Right wing of a 600 mm tailless aircraft, with its control surface. Coordinates in mm: outboard from centreline, aft of nose joint, above chord plane.

- Joint face: (59.5, 7) to (49.8, 166). It takes a rib 52 × 19 × 3, centred 73 along it.
- Cross tube 5 × 5 at y 129, z 0 to 5, ends at x 140.
- Servo 19 × 9 × 20, ears 25.5, shaft pointing outboard at (179.2, 152, 6.1). Its plug, 14 × 7.9 × 2.6, sits at the joint, y 116.5.
- Control surface turns about (119, 169) to (265, 226), 29° down and 26° up. Horn foot 11 × 12 at (186.7, 208.5, 5.3). Its backing plate, 11 × 12 × 1.2, lies 3.8 below the foot; two posts of 3.7 rise from it, one 3.3 outboard and 3.6 aft of the foot's middle, the other 3.3 inboard and 3.6 forward.
- Stiffening strip 1 × 3 × 238 under the outer panel.
- Tip: chord 76.5 from (293.5, 186); winglet socket 26 × 4 × 3.
- A separate cover closes the underside out to x 164.
- Lift 5 N at x 173. Grass landings.
- Free edges under 3 mm do not fill.
- 10,000 a year.

One moulding in bead foam makes wing, control surface and hinge together, which saves fitting hinges by hand. The hinge is a web of crushed beads at the top skin, 1.2 mm thick and 3.5 mm wide. At 29° it strains 8.7 %. A bevel below makes room for down travel, and a round-ended slot at each end gives a tear no corner to start from.

The outer panel is 12 to 13 % thick, with a 3 mm trailing edge that the beads can fill. The tip's trailing edge is raised 5.5 mm, a twist of 4.1°, so that the tip stalls after the root.

All grooves for tube, lead, plug and strip open downwards, so they leave the mould without slides. The rib's seat, with its nut pocket and screw holes, opens at the joint face and needs one slide there, which draws back more than 12.5 mm. Cells between the grooves save mass and keep a 3.5 mm skin. The servo drops in from above, and slots beside its case hold it by the ears. A tongue 3 mm long locates the winglet.

The part in CadQuery (millimetres):

```python
"""Right wing.

Drawn in the brief's coordinates, then turned about their origin: in the result x runs outboard and 15° up,
y aft and down, and z down and forward, 35° off the vertical."""

import math
import cadquery as cq

FIT = 0.1  # glue line round what is let into the foam
STATIONS = (0.012, 0.05, 0.12, 0.21, 0.32, 0.45, 0.6, 0.76, 0.9)
ROOT_FOIL = (0.3, 0.49, 0.68, 0.85, 0.98, 1, 0.86, 0.56, 0.23)
WING_FOIL = (0.26, 0.52, 0.77, 0.94, 1, 0.9, 0.66, 0.35, 0.12)
TRAILING_EDGE = 3  # the thinnest free edge that the beads fill
ROOT = ((59.5, 7, 0), (49.8, 166, 0), 17.4, 13.5, ROOT_FOIL)
SHOULDER = ((62, 8.5, 0), (52.5, 168.5, 0), 17.4, 13.5, ROOT_FOIL)
KINK = ((78, 26.5, 0), (76, 186, 0), 12.6, 6.2, WING_FOIL)
TIP = ((293.5, 186, 0), (286.5, 262.5, 5.5), 6.7, 2.6, WING_FOIL)
TONGUE, TONGUE_LENGTH = ((14, 40), (0.7, 4.7)), 3
HINGE_IN, HINGE_OUT = cq.Vector(119, 169, 5.8), cq.Vector(265, 226, 8.1)
HINGE_CREASE, HINGE_WEB, HINGE_LAND, HINGE_BEVEL, SLOT_WIDTH = 0.3, 1.2, 3.5, 50, 1.9
SLOT_LEAN = 15  # of the wing's own axes, which follow the hinge and the bevel
PLATE_AT, RIB_SIZE = 73, (52, 19)
RIB_T = 3
RIB_SCREW_PITCH = 38
RIB_NUT = (3, 4, 9, 1.1, RIB_T - 0.6)  # M3 tee nut: thread, barrel, flange, its thickness, length of the barrel
SPAR = 5
SPAR_Y = 129
SPAR_LENGTH = 280
LEAD_Y, LEAD_WIDTH, LEAD_HEIGHT, LEAD_TURN_X = 116.5, 5, 2.5, 154
PLUG_SIZE = (14, 7.9, 2.6)
PLUG_ENTERS = 8
ROOT_SOCKET_X = 52.4
COVER = [(40, 109), (65, 109), (65, 45), (69, 45), (164, 111), (164, 147), (40, 147)]
CELLS = [[(69, 50.5), (98, 70.5), (98, 122.5), (69, 122.5)], [(102, 73.5), (128, 91.5), (128, 122.5), (102, 122.5)],
         [(132, 94.5), (160, 113.5), (160, 122.5), (132, 122.5)]]  # for lightness
SERVO_CELL = [(145, 120), (160, 120), (160, 143), (145, 143)]
CELL_SKIN = 3.5
STRIP_SIZE, STRIP_STATION, STRIP_SPAN = (1, 3), 2, (0.04, 0.95)
SERVO_AT = (179.2, 152, 6.1)
SERVO_LENGTH, SERVO_WIDTH, SERVO_EARS, SERVO_EAR_T = 19, 9, 25.5, 1.4  # the slim wing type, smaller than the common 9 g case
SERVO_UP = 4.8
SERVO_DOWN = 15.2
SERVO_AXIS = 4.8
SERVO_BOSS = 3
ARM_Z = 9.5
ARM_WELL_X, ARM_WELL_Y = 193.6, (141.5, 161)
ROD_CRANK = 2
ROD_X = SERVO_AT[0] + ARM_Z - ROD_CRANK
HORN_AT = (ROD_X, 208.5, 5.3)
HORN_TILT = -5.5
HORN_FOOT = (11, 12)
HORN_SCREWS = [(-3.3, 3.6), (3.3, -3.6)]
HORN_GRIP = 3.8
POST_D = 3.7
HORN_SQUEEZE = 0.4
VENT_D, VENT_HEIGHT = 4, 0.25
WING_VENTS = [(56, 156), (79.5, 172), (107.5, 186), (116, 159), (89, 143), (113, 125), (86, 109.5), (67, 101.5), (69, 67), (65.5, 132.5), (138, 199.5), (152, 151), (163, 205.5), (170.5, 184), (204, 182.5), (215, 171), (220, 226), (259, 207.5), (277, 249.5),
              (250, 241), (224, 205.5), (146, 116), (145, 140), (89.5, 53), (245, 183)]
PLUG_X = ROOT_SOCKET_X - PLUG_ENTERS
HINGE_FLOOR = HINGE_CREASE + HINGE_WEB
SERVO_MIDDLE = SERVO_AXIS - SERVO_LENGTH / 2
SERVO_LEAD_Y = SERVO_AT[1] - 10
SERVO_WELL_X = SERVO_AT[0] - SERVO_DOWN - 0.3
UP = cq.Vector(0, 0, 1)


def skin_point(lead, trail, height, station, share):
    """A point of an aerofoil's top skin, or of its underside if height is negative."""
    lead, trail = cq.Vector(*lead), cq.Vector(*trail)
    return lead + (trail - lead) * station + UP * (height * share + math.copysign(station * TRAILING_EDGE / 2, height))


def end_plane(section, along=0):
    """The upright plane of a wing section: x aft from its leading edge, y up, z outboard."""
    lead, trail = cq.Vector(*section[0]), cq.Vector(*section[1])
    aft = cq.Vector(trail.x - lead.x, trail.y - lead.y, 0).normalized()
    return cq.Plane(lead + aft * along, aft, aft.cross(UP))


TIP_PLANE = end_plane(TIP)
PLATE_PLANE = end_plane(ROOT, PLATE_AT)
HINGE_WAY = (HINGE_OUT - HINGE_IN).normalized()
HINGE_PLANE = cq.Plane(HINGE_IN, UP.cross(HINGE_WAY), HINGE_WAY)
SLOT_NORMAL = cq.Vector(math.cos(math.radians(SLOT_LEAN)), 0, math.sin(math.radians(SLOT_LEAN)))
WING_AXES = cq.Plane(cq.Vector(0, 0, 0), SLOT_NORMAL, HINGE_WAY.cross(SLOT_NORMAL))
STRIP_ENDS = [skin_point(lead, trail, FIT - depth, STATIONS[STRIP_STATION], foil[STRIP_STATION]) for lead, trail, _, depth, foil in (KINK, TIP)]
STRIP_RUN = STRIP_ENDS[1] - STRIP_ENDS[0]
STRIP_PLANE = cq.Plane(STRIP_ENDS[0] + STRIP_RUN * STRIP_SPAN[0], UP.cross(STRIP_RUN), STRIP_RUN)
STRIP_LENGTH = round(STRIP_RUN.Length * (STRIP_SPAN[1] - STRIP_SPAN[0]))
HORN_PLANE = cq.Plane(cq.Location(HORN_AT, (1, 0, 0), HORN_TILT))


def aerofoil(lead, trail, height, depth, foil):
    """A wing section: one curve from the trailing edge round the nose and back, and a blunt edge."""
    top, under = ([skin_point(lead, trail, h, s, f) for s, f in zip((*STATIONS, 1), (*foil, 0))] for h in (height, -depth))
    points = top[::-1] + [cq.Vector(*lead)] + under
    steps = [math.sqrt(s) for s in (*STATIONS, 1)]
    curve = cq.Edge.makeSpline(points, parameters=[-s for s in steps[::-1]] + [0] + steps)
    return cq.Wire.assembleEdges([curve, cq.Edge.makeLine(points[-1], points[0])])


def block(x, y, z, plane="XY"):
    """A box between two values on each axis."""
    return (
        cq.Workplane(plane)
        .workplane(offset=z[0])
        .moveTo(x[0], y[0])
        .box(x[1] - x[0], y[1] - y[0], z[1] - z[0], centered=False)
    )


def vent_marks(skin, spots):
    """The low round pips where upright lines through the spots meet the top skin."""
    marks = []
    for x, y in spots:
        line = cq.Edge.makeLine(cq.Vector(x, y, -100), cq.Vector(x, y, 100))
        hit = max(line.intersect(skin).Vertices(), key=lambda v: v.Z)
        face = min(skin.Faces(), key=lambda f: f.distance(hit))
        point = hit.Center()
        normal = face.normalAt(point)
        marks.append(cq.Solid.makeCylinder(VENT_D / 2, 0.8 + VENT_HEIGHT, point - normal * 0.8, normal))
    return marks


def spar_groove():
    return block((-SPAR_LENGTH / 2 - 1, SPAR_LENGTH / 2 + 1), (SPAR_Y - SPAR / 2 - FIT, SPAR_Y + SPAR / 2 + FIT), (-1, SPAR + FIT))


def lead_groove(x0, x1):
    return block((x0, x1), (LEAD_Y - LEAD_WIDTH / 2, LEAD_Y + LEAD_WIDTH / 2), (-1, LEAD_HEIGHT))


def wing_loft():
    return cq.Workplane(obj=cq.Solid.makeLoft([aerofoil(*section) for section in (ROOT, SHOULDER, KINK, TIP)], True))


def wing_skin():
    skin = wing_loft()
    for mark in vent_marks(skin.val(), WING_VENTS):
        skin = skin.union(mark)
    return skin.union(block(*TONGUE, (-1, TONGUE_LENGTH), TIP_PLANE))


def along_hinge(corners):
    """A groove of that section (aft, up from the top skin) from one slot to the other."""
    return (
        cq.Workplane(HINGE_PLANE)
        .workplane(offset=-20)
        .polyline(corners)
        .close()
        .extrude((HINGE_OUT - HINGE_IN).Length + 40)
        .intersect(block((HINGE_IN.x, HINGE_OUT.x), (0, 300), (-30, 30)))
    )


def horn_seat(z0, z1):
    return block((-HORN_FOOT[0] / 2 - 0.3, HORN_FOOT[0] / 2 + 0.3), (-HORN_FOOT[1] / 2 - 0.3, HORN_FOOT[1] / 2 + 0.3), (z0, z1), HORN_PLANE)


def wing_from_above(side):
    x, y, z = SERVO_AT
    deep = (z - SERVO_WIDTH / 2, 20)

    def span(length):
        return (y + SERVO_MIDDLE - length / 2 - 0.3, y + SERVO_MIDDLE + length / 2 + 0.3)

    servo = [block((SERVO_WELL_X, x + SERVO_UP + SERVO_BOSS + 0.3), span(SERVO_LENGTH), deep),
             block((x - 0.2, x + SERVO_EAR_T + 0.2), span(SERVO_EARS), deep),
             block((x + SERVO_UP, ARM_WELL_X), ARM_WELL_Y, deep)]
    slots = (  # their round ends start no tear
        cq.Workplane("XY", origin=(0, 0, -8))
        .pushPoints([(end.x, end.y + 20 - HINGE_LAND) for end in (HINGE_IN, HINGE_OUT)])
        .slot2D(40, SLOT_WIDTH, 90)
        .extrude(28)
    )
    posts = [cq.Solid.makeCylinder(POST_D / 2 + 0.25, 14, HORN_PLANE.toWorldCoords((side * u, v, -HORN_GRIP / 2)) - UP * 7, UP) for u, v in HORN_SCREWS]
    land = HINGE_LAND / 2
    crease = along_hinge([(-land, -HINGE_CREASE), (land, -HINGE_CREASE), (land + 2, 1.2), (-land - 2, 1.2)])
    return [*servo, slots, crease, horn_seat(0, 4), *posts]


def cover_space(play):
    return cq.Workplane("XY").polyline(COVER).close().offset2D(play, "intersection").extrude(-20)


def cells(outlines):
    """Rooms that reach from the chord plane up to within a skin's thickness of the outside."""
    inside = wing_loft().translate((0, 0, -CELL_SKIN))
    return [
        cq.Workplane("XY", origin=(0, 0, -0.5)).polyline(outline).close().extrude(20.5).edges("|Z").fillet(3).intersect(inside)
        for outline in outlines
    ]


def wing_from_below():
    drop, land = 10, HINGE_LAND / 2
    hinge = along_hinge([(-land, -HINGE_FLOOR), (-land - 0.8, -HINGE_FLOOR - drop), (land + drop * math.tan(math.radians(HINGE_BEVEL)), -HINGE_FLOOR - drop), (land, -HINGE_FLOOR)])
    to_servo = block((LEAD_TURN_X, SERVO_WELL_X), (SERVO_LEAD_Y - 5, SERVO_LEAD_Y + 4), (-1, SERVO_AT[2] + 0.7))  # the servo's plug passes through
    strip = block((-STRIP_SIZE[0] / 2 - FIT / 2, STRIP_SIZE[0] / 2 + FIT / 2), (-3, STRIP_SIZE[1]), (-0.5, STRIP_LENGTH + 0.5), STRIP_PLANE)
    length, width, height = PLUG_SIZE
    plug = block((PLUG_X - 4, PLUG_X + length), (LEAD_Y - (width + FIT) / 2, LEAD_Y + (width + FIT) / 2), (-1, height + FIT))
    return [hinge, cover_space(FIT), *cells([*CELLS, SERVO_CELL]), spar_groove(), lead_groove(PLUG_X, LEAD_TURN_X), plug, to_servo, strip,
            horn_seat(-HORN_GRIP - 5, -HORN_GRIP - HORN_SQUEEZE)]


def wing_from_root():
    outline = cq.Sketch().rect(RIB_SIZE[0] + 2 * FIT, RIB_SIZE[1] + 2 * FIT).vertices().fillet(4)
    seat = cq.Workplane(PLATE_PLANE).workplane(offset=RIB_T).placeSketch(outline).extrude(-40)
    nut = cq.Workplane(PLATE_PLANE).circle(RIB_NUT[2] / 2 + 0.3).extrude(RIB_T + RIB_NUT[3] + 2.5)
    screws = cq.Workplane(PLATE_PLANE).rarray(RIB_SCREW_PITCH, 1, 2, 1).circle(0.7).extrude(12.5)
    return [seat.union(nut).union(screws)]


def wing(side):
    """Wing and elevon in one moulding, turned into its own axes; the horn's screws lie the same way on both sides."""
    panel = wing_skin()
    for cutter in wing_from_above(side) + wing_from_below() + wing_from_root():
        panel = panel.cut(cutter)
    return cq.Workplane(obj=panel.val().moved(WING_AXES.location.inverse))


result = wing(-1).mirror("XZ")
```
